- Two of these close a motor pod at the end of a drone's arm, one on each side. They keep spray and knocks off a motor controller and let its heat out.
- Datum: the pod's centre. The covers meet in the plane through the arm and the rotor axis.
- Two M3 threads face outward, 60 mm from that plane and 27 mm to either side of the rotor axis along the arm.
- Motors 112 mm across turn at both ends of the rotor axis, from 52 mm outward.
- The arm enters from one side in a 58 mm sleeve. Its clamp flanges, 11 mm thick together, reach 40 mm to either side of that plane.
- The controller's finned case, 82 by 74 mm, reaches 57 mm from the plane.
- Rotor wash, sun, rain and crop chemicals.
- 240,000 a year, removed in the field with one key.

The cover has to clear two motors, a sleeve and a box-shaped case, and stand in the rotors' wash. Half a ball does that with the least corner, and it leaves a mould without side cores. I make it 164 mm across with a 2 mm wall in ASA, which keeps its toughness in the sun.

The case's corners lie about 70 mm from the centre, inside the 80 mm inner radius. The motor openings are 118 mm across, 3 mm clear of the turning bells all round. The sleeve's opening is 60 mm, with a slot for the clamp flanges.

The screws sit in two wells that reach down to the 60 mm seats, so their heads are sunk below the surface. Four slots, 30 by 3.5 mm, open over the fins to let warm air out. The shape is the same above and below the arm, so one mould serves both sides of every pod and crews carry one spare.

The model, in build123d:

```python
"""Pod cover."""

from functools import cache
from build123d import *

SIDES = (1, -1)
SLEEVE_D = 58
POD_D, POD_WALL, POD_MOUTH, POD_GAP = 164, 2, 118, 0.2
MOUNT_W = 68
POD_SCREW_X = 27
POD_SEAT = 26
CUT = Mode.SUBTRACT
HERE = Location()
ALONG_X, ALONG_Y = Plane.YZ.location, Plane.XZ.location  # sketches in (y, z) rising along x, and in (x, z) rising along -y


def rect(width, height, radius=0, at=((0, 0),)):
    with BuildSketch() as drawn, Locations(*at):
        RectangleRounded(width, height, radius) if radius else Rectangle(width, height)
    return drawn.sketch


def disc(diameter, at=((0, 0),)):
    with BuildSketch() as drawn, Locations(*at):
        Circle(diameter / 2)
    return drawn.sketch


def outline(points):
    """A polygon; a third number rounds that corner."""
    clockwise = sum(a[0] * b[1] - a[1] * b[0] for a, b in zip(points, [*points[1:], points[0]])) < 0
    with BuildSketch() as drawn:
        Polygon(*[p[:2] for p in (points[::-1] if clockwise else points)], align=None)
        for x, y, radius in (p for p in points if len(p) == 3):
            fillet(drawn.vertices().sort_by_distance((x, y, 0))[0], radius)
    return drawn.sketch


def pad(sketch, z0, z1, draft=0, on=HERE, mode=Mode.ADD):
    """Extrudes the sketch from z0 to z1, narrowing by the draft."""
    solids = extrude(sketch, abs(z1 - z0), dir=(0, 0, 1), mode=Mode.PRIVATE).solids()
    if draft:
        solids = [s.draft(s.faces().sort_by(Axis.Z)[1:-1], Plane.XY, draft) for s in solids]
    add([on * Pos(0, 0, z0) * (s if z1 > z0 else s.mirror(Plane.XY)) for s in solids], mode=mode)


POD_SCREWS = [(s * POD_SCREW_X, 0) for s in SIDES]


def pod_openings():
    """Where the motors and the mount's sleeve leave the pod; z is the cover's axis."""
    with BuildPart() as openings:
        pad(disc(POD_MOUTH), -POD_D / 2 - 5, POD_D / 2 + 5, on=ALONG_Y * Rot(0, 0, -90))
        pad(disc(SLEEVE_D + 2), -POD_D / 2 - 5, 0, on=ALONG_X * Rot(0, 0, -90))
        pad(outline([(-9, -5), (9, -5), (7, 41.5), (-7, 41.5)]), -POD_D / 2 - 5, 0, on=ALONG_X)
    return openings.part


def ball(radius, on=HERE):
    return on * Solid.make_sphere(radius)


@cache
def make_pod_cover():
    r, floor = POD_D / 2, MOUNT_W / 2 + POD_SEAT
    poles_on_motors = Rot(90, 0, 0) * Rot(0, 0, -90)
    with BuildPart() as room:
        add(ball(r - POD_WALL, poles_on_motors))
        pad(disc(11.5, POD_SCREWS), r, floor, 1, mode=CUT)
    with BuildPart() as part:
        add(ball(r, poles_on_motors))
        add([room.part, pod_openings()], mode=CUT)
        split(bisect_by=Plane.XY.offset(POD_GAP), keep=Keep.TOP)
        pad(disc(8, POD_SCREWS), r, floor + 2, 1, mode=CUT)
        pad(disc(3.5, POD_SCREWS), floor + 2, floor, 1, mode=CUT)
        pad(rect(30, 3.5, 1.5, [(0, y) for y in (-26, -18, 18, 26)]), r - 12, r, 1, mode=CUT)  # cooling slots
    return part.part


result = make_pod_cover()
```
